On the elbow of a jib crane, this piece fills the gap between the arm's top face and the back of the lower bearing's inner ring, and a lip seal for a 110 mm shaft runs on it. With the bearing's back as zero, the arm's face is at 34 and the seal's lip touches between 12 and 14. The spindle inside is 85 across up to 20, then swells in an R40 curve to 90.06 at 34. Bearing thrust squeezes the piece with about 10 kN. The seal is already in its housing when the piece is pushed through it. Workshop dust reaches its outer end; 150 a year.

Length and outside are set at 34 and 110, so the work is in the bore and the ends. The bore is 85.1, which slides over the spindle and stays centred for the seal. From 19 it opens as a cone to 91 at the arm's end, and so clears the spindle's curve everywhere. The end face there is still 8.5 wide and carries the 10 kN at about 4 MPa.

At the bearing's end the outside tapers by 2.75 a side over 5.5 mm. That spreads the seal's lip gently, and the taper ends well short of where the lip runs.

I turn it from C45 tube and grind the outside as the seal's track. The end faces must be parallel, or they would tilt the bearing. What shows outside the seal is painted, with the track masked.

The model, in CadQuery:

```python
"""Elbow neck ring."""

import math
import cadquery as cq

BOOM_Z = 3588
ARM_TOP = 3535
LEAD_IN, EDGE_BREAK = 1, 0.5
SPOT_DEPTH = 1
COLLAR_DROP = 37
CONE_FIT = -0.02
SHANK_FIT = 0.06  # H7/r6 in the arm
BLEND_R = 40  # from shank to cone seat, where the moment is greatest
LIP_SLOPE = 2  # a lip's lead-in is so many times as long as it is high
SLEEVE_PLAY = 0.1
SEAL_GAP = 4  # between outer seal and cone


class ELBOW:
    neck = 110
    hole = 90  # in the arm, which sits on the spindle's head
    neck_lead = 2.75  # a side, ISO 6194's lead-ins for the seals' lips
    seat = 85  # ISO 355 bearing 32017 X
    seal_w = 12  # DIN 3760 lip seal 110 x 130 x 12
    shank = hole + SHANK_FIT
    blend_l = math.sqrt(BLEND_R ** 2 - (BLEND_R - (shank - seat - CONE_FIT) / 2) ** 2)
    mouth = SEAL_GAP + seal_w + LEAD_IN
    z = BOOM_Z - COLLAR_DROP + mouth
    ring_h = z - ARM_TOP + SPOT_DEPTH
    neck_ring = ring_h, hole + 2 * EDGE_BREAK, math.ceil(blend_l)  # from the bearing's inner ring to the arm, clear of the blend


def half_section(*points):
    """The half section of a round piece, from its (radius, height) corners."""
    return cq.Workplane("XZ").polyline(points).close()


def seal_ring(p, height, mouth, mouth_l):
    """Stands on a cone's back; an outer seal runs on it. Its bore opens to mouth at the far end."""
    bore, track = (p.seat + SLEEVE_PLAY) / 2, p.neck / 2
    return half_section(
        (bore, LEAD_IN), (bore + LEAD_IN, 0), (track - p.neck_lead, 0), (track, LIP_SLOPE * p.neck_lead),
        (track, height - LEAD_IN), (track - LEAD_IN, height), (mouth / 2, height), (bore, height - mouth_l),
    ).revolve(360, (0, 0, 0), (0, 1, 0))


result = seal_ring(ELBOW, *ELBOW.neck_ring)
```
